- Closes the notch where two leads leave an actuator's cover tube, and guides them out. The leads come finished, with plugs on both ends.
- Datum: the tube's rear end, on its axis; "up" is toward the notch.
- Tube: 25 mm outside, 23 mm bore. Notch 12 mm wide, 5.5 mm long, open to the rear, with 1.6 mm inner corners. The tube slides on last, from the front.
- Leads: 3 mm and 2.5 mm across, leaving upward 3 mm from the datum, 3.5 mm either side of the centre, the 3 mm one on the right seen from the rear. Sleeves of 4.2 and 3.5 mm are glued round them on the outside.
- Below: an end cap fills the first 1.5 mm, as a 22.87 mm disc with a key 12 mm wide and 10.9 mm high; ahead of it stands a chassis post 3.8 mm wide and 11.4 mm high.
- It must not pull out by the leads. 200 a year; no mould.

Finished leads can't be threaded through holes, so each gets a slot, 3.2 and 2.7 mm wide, open to the front. The leads slip in sideways, and the tube closes the slots when it slides on.

The body is 11.8 mm wide and 5.4 mm long, 0.1 mm clear of the notch on each side and at its end. Lips 1 mm thick reach 1.2 mm further under the tube wall on both sides. They hold the fitting down against a pull on the leads, so it needs no screw or glue.

The top is flat, level with the tube's crown, and gives the sleeves' adhesive a seat. Underneath, the first 1.6 mm is cut away for the cap and its key, and a channel 7 mm wide takes the post. The channel's roof rests on the post with no play. Powder printing holds about ±0.2 mm, so with lips only 0.1 mm clear of the tube's bore, a thick print would jam the tube. The lips are therefore 0.3 mm clear of the bore, which leaves a print 0.2 mm too thick another 0.1 mm.

Undercut lips, slots and curved faces in so small a piece, with no mould to pay for, suit printing in PA12 powder.

CAD program (CadQuery, mm):

```python
"""Cable fitting. Fills the tube's notch. Its slots are open to the front, so it goes over finished leads; the tube closes them, and holds it down by its lips."""

import cadquery as cq

EDGE = 0.3  # broken edges and lead-ins
TUBE_D = 25
TUBE_BORE = 23
SEAT_D = 22.87
CAP_T = 3.5
CAP_STEP = 1.5
KEY_TOP = 10.9
DECK = 4
EXIT_X, EXIT_PITCH = 6.5, 7
SENSOR_CABLE_D, MOTOR_CABLE_D = 3, 2.5
EXITS = [(-EXIT_PITCH / 2, SENSOR_CABLE_D), (EXIT_PITCH / 2, MOTOR_CABLE_D)]
NOTCH_W, NOTCH_L, NOTCH_R = 12, 5.5, 1.6
FITTING_PLAY, FITTING_LIP, FITTING_LIP_T = 0.1, 1.2, 1
FITTING_LIP_PLAY = 0.3  # to the tube's bore: the fitting rests on the post, and a print may be 0.2 too thick


def half_section(*points):
    """The outline of a turned piece, from (x, diameter) pairs."""
    return cq.Workplane("XY").polyline([(x, d / 2) for x, d in points]).close()


width, length = NOTCH_W - 2 * FITTING_PLAY, NOTCH_L - FITTING_PLAY
lip_x, lip_d, inside_d = CAP_STEP + FITTING_PLAY, TUBE_BORE - 2 * FITTING_LIP_PLAY, TUBE_BORE - 2 * (FITTING_LIP_PLAY + FITTING_LIP_T)

lips = (
    half_section((lip_x, inside_d), (lip_x, lip_d), (length - EDGE, lip_d), (length, lip_d - 2 * EDGE), (length, inside_d))
    .revolve(360, (0, 0, 0), (1, 0, 0))
    .intersect(cq.Workplane("XY").box(2 * length, width + 2 * FITTING_LIP, TUBE_D, centered=(True, True, False)))
)
block = (
    cq.Workplane("XY", origin=(0, 0, DECK))
    .box(length, width, TUBE_D / 2 - DECK, centered=(False, True, False))
    .edges("|Z and >X")
    .fillet(NOTCH_R)
)
fitting = lips.union(block)

# Room for the chassis' post, and for the cap's spigot and key
fitting = (
    fitting
    .cut(cq.Workplane("YZ").circle(inside_d / 2).extrude(length))
    .cut(cq.Workplane("YZ").rect(EXIT_PITCH, SEAT_D).extrude(length))
    .cut(cq.Workplane("YZ").circle(TUBE_BORE / 2).extrude(lip_x))
    .cut(cq.Workplane("YZ").rect(TUBE_D, 2 * (KEY_TOP + FITTING_PLAY)).extrude(lip_x))
)

for y, d in EXITS:
    slot_w = d + 2 * FITTING_PLAY
    fitting = fitting.cut(
        cq.Workplane("XY")
        .center(EXIT_X - CAP_T + length / 2, y)
        .slot2D(length + slot_w, slot_w)
        .extrude(TUBE_D)
    )

result = fitting
```
